Cells in a toy robot are changed through its underside, and the lid there also carries the rolling ball that supports the robot's rear. Datum: underside of the box on its centre line, y back from the front edge, z up; mm.
- Recess in the box: 1.5 deep; 50.4 wide from y 47.5 to 82.5, then 28.4 wide to y 89.
- At the recess's front edge, two pockets 5×1.5 at x ±5 reach 1.2 forward above a 1.5 ledge.
- Above the recess the battery bay is open, 45.5 wide from y 48.7 to 81.3; the pockets run back into it.
- M3 threads in the box at (±10.6, 85.4), starting at z 1.5.
- Steel ball, 12 across, centre y 80.5, z −11. It must turn freely and carry 22 N upward.
- A separate ABS ring, bore 12.6, keeps the ball in. It is fixed to the lid for good.
- It opens only with a tool, and no screw may come loose from it.
- Floor at z −17. Volume: 20,000 a year.

Two hooks at the front and two screws at the rear hold the lid, so it swings in and needs only one tool. It is injection moulded in ABS, 1.5 mm thick, with 0.2 mm of gap round its edge; ABS also lets the ring be joined with solvent cement.

Captive M3 screws with a thin neck keep the small parts together. Each boss is 5 mm high and ends in a 1.8 mm web, tapped M3 after moulding. The screw is run through once, and its neck then turns free in the web. Above the web a 3.5 mm bore takes the whole thread when the screw is loose.

The ball bears on a ring seat 8.4 mm across, cut to a sphere 0.04 mm larger in radius, which centres it and takes the 22 N straight into the lid. Round the seat stands a spigot 4 mm long and 12.56 mm across at its root, 0.02 mm a side under the ring's bore for the cement.

The model, in CadQuery:

```python
"""Battery lid. Under the box."""

import math
import cadquery as cq

CEMENT = 0.02  # a side, in the solvent joints of ABS
DRAFT = 0.5
WALL, RIB = 1.5, 1.2
EDGE_R = 0.4
GROUND = 17  # under the box
TAB_T = 1
BAY_MID = 65
BAY_HALF = 16.3
BAY_Y0, BAY_Y1 = BAY_MID - BAY_HALF, BAY_MID + BAY_HALF
LID_GAP, LID_X, LID_TAB_X, LID_END = 0.2, 25, 14, 88.8
LID_Y0, LID_Y1 = BAY_Y0 - RIB + LID_GAP, BAY_Y1 + RIB - LID_GAP
HOOK_X, HOOK_W = 5, 4.6
LID_SCREWS = [(x, 85.4) for x in (10.6, -10.6)]
LID_SCREW_D = 3
LID_BOSS_D, LID_BOSS_H, LID_WEB = 6.4, 5, 1.8  # the web is tapped M3: the screw is run through it once, and its neck then turns free there
BALL_D, BALL_Y, BALL_PLAY, SEAT_D = 12, 80.5, 0.3, 8.4
BALL_Z = BALL_D / 2 - GROUND
SPIGOT_L = 4


def plate(half_x, y0, y1):
    """Plate of the lid's thickness, with rounded corners."""
    return (
        cq.Workplane("XY")
        .moveTo(0, (y0 + y1) / 2)
        .rect(2 * half_x, y1 - y0)
        .extrude(WALL)
        .edges("|Z")
        .fillet(EDGE_R)
    )


def bosses(points, d, span, taper=DRAFT):
    """Round bosses or holes, d across at the first end of their span along z."""
    rise = span[1] - span[0]
    far = d / 2 - abs(rise) * math.tan(math.radians(taper))
    boss = cq.Solid.makeCone(
        d / 2, far, abs(rise), cq.Vector(0, 0, span[0]), cq.Vector(0, 0, rise)
    )
    return cq.Workplane("XY").pushPoints(points).eachpoint(lambda loc: boss.moved(loc))


seat_z = BALL_Z + BALL_D / 2
ball = [(0, BALL_Y)]

hooks = (
    cq.Workplane("XY", origin=(0, 0, WALL))
    .pushPoints([(s * HOOK_X, LID_Y0 + (2 - RIB) / 2) for s in (1, -1)])
    .rect(HOOK_W, 2 + RIB)
    .extrude(RIB)
)
screw_holes = (
    cq.Workplane("XY")
    .pushPoints(LID_SCREWS)
    .circle(LID_SCREW_D / 2)
    .extrude(-LID_BOSS_H)
)

lid = (
    plate(LID_X, LID_Y0, LID_Y1)
    .union(plate(LID_TAB_X, LID_Y1 - 1, LID_END))
    .union(hooks)
    .union(bosses(LID_SCREWS, LID_BOSS_D, (0, -LID_BOSS_H)))
    .cut(bosses(LID_SCREWS, LID_SCREW_D + 0.5, (WALL, LID_WEB - LID_BOSS_H)))  # takes the whole thread of the loosened screw
    .cut(screw_holes)
    .union(bosses(ball, BALL_D + 2 * (BALL_PLAY - CEMENT), (0, -SPIGOT_L)))  # spigot for the ring that keeps the ball in
    .cut(bosses(ball, BALL_D + 2 * (BALL_PLAY - TAB_T), (0, -SPIGOT_L), -DRAFT))
    .union(bosses(ball, SEAT_D, (0, seat_z - 1.5)))  # ring seat, which centres the ball
    .cut(bosses(ball, SEAT_D - 2 * RIB, (seat_z - 2, 0)))
    .cut(cq.Workplane("XY", origin=(0, BALL_Y, BALL_Z)).sphere(BALL_D / 2 + 0.04))
)

result = lid
```
